- Joins two neighbouring AAA cells in series inside a toy's battery box, at up to 1 A. No wire goes to it.
- Origin: axis of the first cell, on the pad behind the part. The second cell's axis is 11.7 mm to the left, seen from the cells with the box's open side up; both are 5.2 mm above the box floor.
- First cell: its plus nib, at least 0.8 mm long, must touch. A reversed cell stops on ribs 1.6 mm from the pad and must not.
- Second cell: a conical spring of 0.4 mm wire must be held here. Its base coil's outer edge is 3.7 mm from the axis toward the open side, with its top 0.55 mm above the spring's seat; toward the floor these are 3.45 and 0.88 mm.
- Each cell presses with 4 N.
- The part drops into a slot 0.45 mm wide. The floor, 1.5 mm thick, has a 2.7 × 1.0 mm slit under the first cell.
- 200,000 a year.

One strip does both jobs, so no soldered joint lies between the cells. It is 0.4 mm mild steel, 21.7 × 10.4 mm, stamped in a progressive die and nickel-plated.

**Plus end.** A dimple 0.8 mm high brings the contact to 1.2 mm from the pad. That is halfway between a correct nib, which can reach 0.8 mm, and a reversed cell, stopped at 1.6 mm.

**Spring end.** Two lugs, 1.5 mm wide, are cut free inside the plate, stood up and curled 0.25 mm over the base coil. They differ in height and reach because the coil climbs and tightens between them. Being cut from within, they leave the outline plain, so it still slides into the slot.

**Hold.** A 2.4 mm tag passes the slit and is bent over under the floor, which stops the strip rising when cells are pulled out.

The model, in FreeCAD:

```python
"""Right bridge."""

import math
import FreeCAD as App
import Part
from FreeCAD import Vector

THIN = 1.5
PLAY = 0.1
CELL_PITCH = 11.7
PLATE_T = 0.4
PLATE_L = 10
PLATE_W = 10.4
DIMPLE_D = 4.8
DIMPLE_H = 0.8
TAG_W = 2.4
TAG_L = 3
WIRE_D, COIL_R, COIL_STEP, COIL_PITCHES = 0.4, 3.5, 0.25, [0.6, 0.7, *[2.3] * 5, 0.8, 0.7]  # a pitch each half turn
CRIMP_W, CRIMP_LAP = 1.5, 0.25
CRIMPS = [(1, COIL_R + WIRE_D / 2, WIRE_D + COIL_PITCHES[0] / 4), (-1, COIL_R - COIL_STEP + WIRE_D / 2, WIRE_D + COIL_PITCHES[0] / 2 + COIL_PITCHES[1] / 4)]
BEND_IN, BEND_OUT = PLATE_T / 2, PLATE_T * 1.5  # radii of the two sides of a bend


def dimple(x, z=0):
    r = (DIMPLE_D + z / 2) / 2
    return Part.makeCone(r, r - DIMPLE_H * math.tan(math.radians(60)), DIMPLE_H, Vector(x, 0, z))


def lug_length(high):
    """A crimp lug laid flat, from its root to its tip: two quarter bends, the rise between them and the lap."""
    return math.pi * PLATE_T + high - PLATE_T + CRIMP_LAP - PLATE_T / 2


def bent_strip(corners, width):
    """A strip centred on x = 0, from the square corners (y, z, bend radius) of its side; the last one is sharp."""
    points = [Vector(0, y, z) for y, z, r in corners]
    edges = []
    at = points[-1]
    for i, (y, z, r) in enumerate(corners):
        corner = points[i]
        back = (points[i - 1] - corner).normalize() * r
        ahead = (points[(i + 1) % len(points)] - corner).normalize() * r
        edges.append(Part.LineSegment(at, corner + back).toShape())
        if r:
            middle = corner + (back + ahead) * (1 - math.sqrt(0.5))
            edges.append(Part.Arc(corner + back, middle, corner + ahead).toShape())
        at = corner + ahead
    strip = Part.Face(Part.Wire(edges)).extrude(Vector(width, 0, 0))
    return strip.translated(Vector(-width / 2, 0, 0))


spring_at = -CELL_PITCH
dimple_at = 0

drop = PLATE_W / 2 + THIN + PLATE_T
plate_l = CELL_PITCH + PLATE_L
plate = Part.makeBox(plate_l, PLATE_W, PLATE_T, Vector((spring_at + dimple_at - plate_l) / 2, -PLATE_W / 2, 0))
plate = plate.makeFillet(1, [e for e in plate.Edges if abs(e.tangentAt(e.FirstParameter).z) > 0.9])

tag_out, tag_in = -drop - PLATE_T / 2, -drop + PLATE_T / 2
tag = bent_strip(
    [
        (-PLATE_W / 2, PLATE_T, 0),
        (tag_out, PLATE_T, BEND_OUT),
        (tag_out, PLATE_T / 2 - TAG_L, 0),
        (tag_in, PLATE_T / 2 - TAG_L, 0),
        (tag_in, 0, BEND_IN),
        (-PLATE_W / 2, 0, 0),
    ],
    TAG_W,
)
plate = plate.fuse(tag).fuse(dimple(dimple_at, PLATE_T)).cut(dimple(dimple_at))

# The die cuts a slot round each lug and stands it up; its tip is then curled over the base coil
for side, reach, high in CRIMPS:
    root = reach + 2 * PLATE_T
    slot_l = lug_length(high) + 1.5 * PLATE_T
    slot_w = CRIMP_W + 2 * PLATE_T
    slot = Part.makeBox(
        slot_w,
        slot_l,
        2 * PLATE_T,
        Vector(spring_at - slot_w / 2, side * (root - slot_l / 2) - slot_l / 2, -PLATE_T),
    )
    back = reach + PLATE_T
    under, top = high + PLATE_T, high + 2 * PLATE_T
    lug = bent_strip(
        [
            (root + PLAY, 0, 0),
            (reach, 0, BEND_OUT),
            (reach, under, BEND_IN),
            (reach - CRIMP_LAP, under, 0),
            (reach - CRIMP_LAP, top, 0),
            (back, top, BEND_OUT),
            (back, PLATE_T, BEND_IN),
            (root + PLAY, PLATE_T, 0),
        ],
        CRIMP_W,
    )
    if side < 0:
        lug = lug.rotated(Vector(0, 0, 0), Vector(0, 0, 1), 180)
    plate = plate.cut(slot).fuse(lug.translated(Vector(spring_at, 0, 0)))

result = plate.removeSplitter()
Part.show(result)
```
